- One end of a pallet truck's cross shaft turns on this part. The shaft swings 38° at every lift.
- Datum: the outer face of a round boss; distances inward along the axis.
- Boss and cheek plate share one reamed 25 mm bore, from 0 to 44.5.
- The shaft's end face is at 45. It holds a PTFE-lined bush, 25 mm bore and 25 long, flush with that face.
- Load: 21 kN across the axis at the bush, with 800 kg on the forks.
- The boss has a 6 mm cross hole at 18, right through, for a spring pin.
- It is fitted and drawn from outside; its inner end can't be reached.
- 600 a year, indoors near the floor, in dust.

The pin stands out of the cheek like a short beam. The bush's middle is 13 mm from the cheek, so the bending moment is 21,000 x 13 = 273 N m and the stress 273,000 / 1,530 = 178 MPa. Quenched and tempered 42CrMo4 carries that with a wide margin. Induction hardening and grinding give the bush a hard, smooth surface.

The shank is 24.97 mm across and 71 mm long, so it passes through the bush by 1 mm. A head of 30 mm, 3 mm thick, stops it on the boss.

The 6 mm cross hole, 18 mm from the head, locks it against turning and sliding. It lies 26 mm from the cheek's inner face, where bending is greatest. A slot across the head lets a driver turn the pin until the holes line up. An M8 thread in the head takes a puller, since nothing can push the pin out from inside.

The model, in CadQuery:

```python
"""Shaft pin."""

import cadquery as cq

T19 = 19.05
T25 = 25.4
PIN_PLAY = 0.03
SHAFT_BUSH_L = 25
SHAFT_PIN_D = 25
SHAFT_HEAD = 30
SHAFT_HOLE = 18
PULLER_L = 12
SHAFT_PIN_L = T25 + T19 + SHAFT_BUSH_L + 1.5
PIN_SLOT_W, PIN_SLOT_DEPTH = 3.175, 2  # a driver turns a pin by it until its cross holes line up


def pin_head(d):
    return [(0, -3), (d / 2 - 0.5, -3), (d / 2, -2.5), (d / 2, 0)]


r = (SHAFT_PIN_D - PIN_PLAY) / 2
pin = (
    cq.Workplane("XZ")
    .polyline(
        pin_head(SHAFT_HEAD)
        + [(r, 0), (r, SHAFT_PIN_L - 1), (r - 1, SHAFT_PIN_L), (0, SHAFT_PIN_L)]
    )
    .close()
    .revolve(360, (0, 0, 0), (0, 1, 0))
)
pin = pin.cut(
    cq.Workplane("XZ", origin=(0, 0, SHAFT_HOLE)).circle(3).extrude(SHAFT_HEAD / 2, both=True)
)
pin = (
    pin.faces("<Z")
    .workplane(origin=(0, 0, -3))
    .hole(8, PULLER_L)  # M8, for a puller
    .faces("<Z")
    .workplane(origin=(0, 0, -3))
    .rect(PIN_SLOT_W, SHAFT_HEAD + 2)
    .cutBlind(-PIN_SLOT_DEPTH)
)

result = pin
```
